Behind the face of an indoor service robot a cover closes the head, 20 a year. It stands on a 4 mm deck, held by M4 × 10 screws from below at (±110, -142) and (0, -195), with x across and y forward along the deck, and a 30 mm cable opening in the deck at (0, -155) must stay free. In front it meets a visor with a 3 mm wall at y = -122, where the outline is an oval 330 wide and 117 high above the deck. It also carries a short whip antenna on a socket of 1/4 inch thread, 64 above the deck at y = -239, leaning 52° back from the deck's normal; customers touch it but lean elsewhere.

The cover is a hollow, undercut form with bosses inside. A formed sheet would not leave its tool, and a mould is out of proportion for 20 a year. So it is printed in ABS, then filled and painted.

The wall is 3 mm, but 2.2 below a step of 0.8 that runs round the outside 20 to 24 mm above the deck. The floor is 3 mm thick and ties the three feet together. Each foot is a 12 mm boss, 13 high, with a heat-set M4 insert; the screws enter it by 6 mm, and none of them shows.

At the seam a lip 2.4 thick reaches 6 mm into the visor with 0.5 of clearance, which lines up the two surfaces and hides the gap. Only in the lowest 30 mm are they not flush: there the cover's sides run in, and at the deck the visor stands 5 mm proud of them. The antenna gets a 15 mm boss with a 6.5 hole, so its nut pulls on solid plastic. The crest is rounded to 14, and below it the back runs in toward the deck.

The part in CadQuery (millimetres):

```python
"""Head shell."""

import math
import cadquery as cq

PRINTED = 3  # printed shells
HEAD_SEAM = -122
VISOR_ROWS = ((-18, 168, -76, 120), (2, 166, -73, 118), (22, 156, -66, 110), (42, 138, -58, 97), (59, 114, -50, 80), (77, 82, -40, 56), (91, 52, -30, 31), (100, 26, -22, 6), (102, 10, -17, -6))
HEAD_ROWS = ((-20, 167, -76, 119), (2, 166, -73, 118), (30, 159, -62, 110), (58, 143, -46, 98), (87, 113, -24, 82), (109, 70, -2, 60), (119, 32, 14, 40), (121, 12, 22, 32))
NECK_ROWS, CREST_R = ((-8, 154, -215, -10), (130, 200, -306, 90)), 14  # under a blended crest the head is undercut down to the deck
VISOR_WALL, HEAD_LIP, HEAD_STEP = 3, 6, (15, 0.04, 0.8)  # the seam under the crest: height, slope, depth
ANTENNA_V = -239
ANTENNA_W = 64
ANTENNA_LEAN = 52
ANTENNA_BOSS = 15
ANTENNA_HOLE = 6.5
HEAD_SCREWS = ((-110, -142), (110, -142), (0, -195))
HEAD_CABLE_HOLE = ((0, -155), 30)
INSERT_L = {3: 6, 4: 8}
FAR = 1500


def slab(x=(-FAR, FAR), y=(-FAR, FAR), z=(-FAR, FAR)):
    """A block between the given limits."""
    return cq.Workplane("XY").box(x[1] - x[0], y[1] - y[0], z[1] - z[0], centered=False).translate((x[0], y[0], z[0]))


def under(z, slope):
    """All that lies under the plane which is z high at y = 0 and falls by slope toward the front."""
    return slab(z=(-FAR, 0)).rotate((0, 0, 0), (1, 0, 0), -math.degrees(math.atan(slope))).translate((0, 0, z))


def rods(points, d, start, end):
    """Upright cylinders at the points."""
    return cq.Workplane("XY", origin=(0, 0, start)).pushPoints(points).circle(d / 2).extrude(end - start)


def antenna_rod(d, start, end):
    """A cylinder along the antenna."""
    return (
        cq.Workplane("XY", origin=(0, ANTENNA_V, ANTENNA_W))
        .transformed(rotate=(ANTENNA_LEAN, 0, 0))
        .workplane(offset=start)
        .circle(d / 2)
        .extrude(end - start)
    )


def steered(rows, t):
    """The row at t, from 0 to len(rows) - 1, on the smooth curve that the rows steer."""
    rows = [[2 * a - b for a, b in zip(*rows[:2])], *rows, [2 * a - b for a, b in zip(rows[-1], rows[-2])]]
    k = min(max(int(t), 0), len(rows) - 4)
    f = t - k
    weights = ((1 - f) ** 3, 3 * f**3 - 6 * f**2 + 4, -3 * f**3 + 3 * f**2 + 3 * f + 1, f**3)
    return [sum(w * r[c] for w, r in zip(weights, rows[k:])) / 6 for c in range(len(rows[0]))]


def on_oval(row, angle):
    """A point on the level oval of a row: height, half width, back, front."""
    z, half, back, front = row
    return cq.Vector(half * math.cos(angle), (back + front) / 2 + (front - back) / 2 * math.sin(angle), z)


def loop(points):
    edge = cq.Edge.makeSpline(points, periodic=True, parameters=list(range(len(points) + 1)))
    return cq.Wire.assembleEdges([edge])


def skin(rows, wall=0, seam=90, step=15):
    """A smooth solid through ovals that the rows steer, or the room inside a wall of even thickness."""
    ts = [(len(rows) - 1) * k / 400 for k in range(401)]
    fine = [steered(rows, t) for t in ts]
    run = [0]
    for a, b in zip(fine, fine[1:]):
        run.append(run[-1] + math.hypot(b[0] - a[0], max(abs(v - u) for u, v in zip(a[1:], b[1:]))))
    count, sections = round(run[-1] / step), []
    for k in range(count + 1):
        s = run[-1] * k / count
        i = min(sum(r <= s for r in run), 400)
        t = ts[i - 1] + (ts[i] - ts[i - 1]) * (s - run[i - 1]) / (run[i] - run[i - 1])
        row, after = steered(rows, t), steered(rows, t + 0.001)
        points = []
        for angle in (math.radians(seam + 15 * j) for j in range(24)):
            p = on_oval(row, angle)
            outward = (on_oval(row, angle + 0.0001) - p).cross(on_oval(after, angle) - p).normalized()
            points.append(p - outward * wall)
        if k in (0, count):  # the ends stay flat
            z = sum(p.z for p in points) / len(points)
            points = [cq.Vector(p.x, p.y, z) for p in points]
        sections.append(loop(points))
    return cq.Solid.makeLoft(sections)


def swept_section(solid, y, reach):
    """The section of a solid in the upright plane at y, swept square to it both ways."""
    plane = cq.Face.makePlane(2 * FAR, 2 * FAR, cq.Vector(0, y, 0), cq.Vector(0, -1, 0))
    face = max(solid.intersect(plane).Faces(), key=lambda face: face.Area())
    swept = cq.Solid.extrudeLinear(face.translate(cq.Vector(0, reach, 0)), cq.Vector(0, -2 * reach, 0))
    return cq.Workplane(obj=swept)


def visor_body(wall=0):
    place = cq.Plane(origin=(0, HEAD_SEAM, 0), xDir=(-1, 0, 0), normal=(0, 1, 0))
    return skin(VISOR_ROWS, wall, -90, 6).moved(cq.Location(place))


def crown_body(wall=0):
    place = cq.Plane(origin=(0, HEAD_SEAM, 0), xDir=(1, 0, 0), normal=(0, -1, 0))
    return cq.Workplane(obj=skin(HEAD_ROWS, wall, -90, 7).moved(cq.Location(place)))


def neck_body(wall=0):
    return cq.Workplane(obj=skin(NECK_ROWS, wall, 90, 46))


def head_body(wall=0):
    return (
        crown_body(wall)
        .intersect(neck_body(wall))
        .intersect(slab(y=(-FAR, HEAD_SEAM + 10), z=(-PRINTED, FAR)))
        .edges()
        .sort(lambda edge: edge.BoundingBox().ymin)[0]
        .fillet(CREST_R - wall)
    )


lip, mouth = (swept_section(visor_body(VISOR_WALL + inset), HEAD_SEAM + HEAD_LIP, 3 * HEAD_LIP) for inset in (0.5, 2.9))
high, slope, deep = HEAD_STEP
antenna_boss = antenna_rod(ANTENNA_BOSS, -18, 0)
room = (
    head_body(PRINTED)
    .intersect(slab(y=(-FAR, HEAD_SEAM - PRINTED), z=(PRINTED, FAR)))
    .cut(rods(HEAD_SCREWS, 12, -1, 13))
    .cut(antenna_boss)
)

result = (
    head_body()
    .intersect(slab(y=(-FAR, HEAD_SEAM), z=(0, FAR)))
    .cut(under(high, slope).cut(neck_body(deep)))
    .union(lip.intersect(slab(y=(HEAD_SEAM - 1, HEAD_SEAM + HEAD_LIP), z=(0, FAR))))  # it enters the visor
    .cut(room)
    .cut(mouth.intersect(slab(y=(HEAD_SEAM - PRINTED - 1, FAR), z=(PRINTED, FAR))))
    .union(antenna_boss)
    .cut(antenna_rod(ANTENNA_HOLE, -20, 1))
    .cut(rods([HEAD_CABLE_HOLE[0]], HEAD_CABLE_HOLE[1], -1, 5))
    .cut(rods(HEAD_SCREWS, 4 + 1, -0.01, INSERT_L[4] + 2))  # heat-set inserts, with room for the screw's tip
)
```
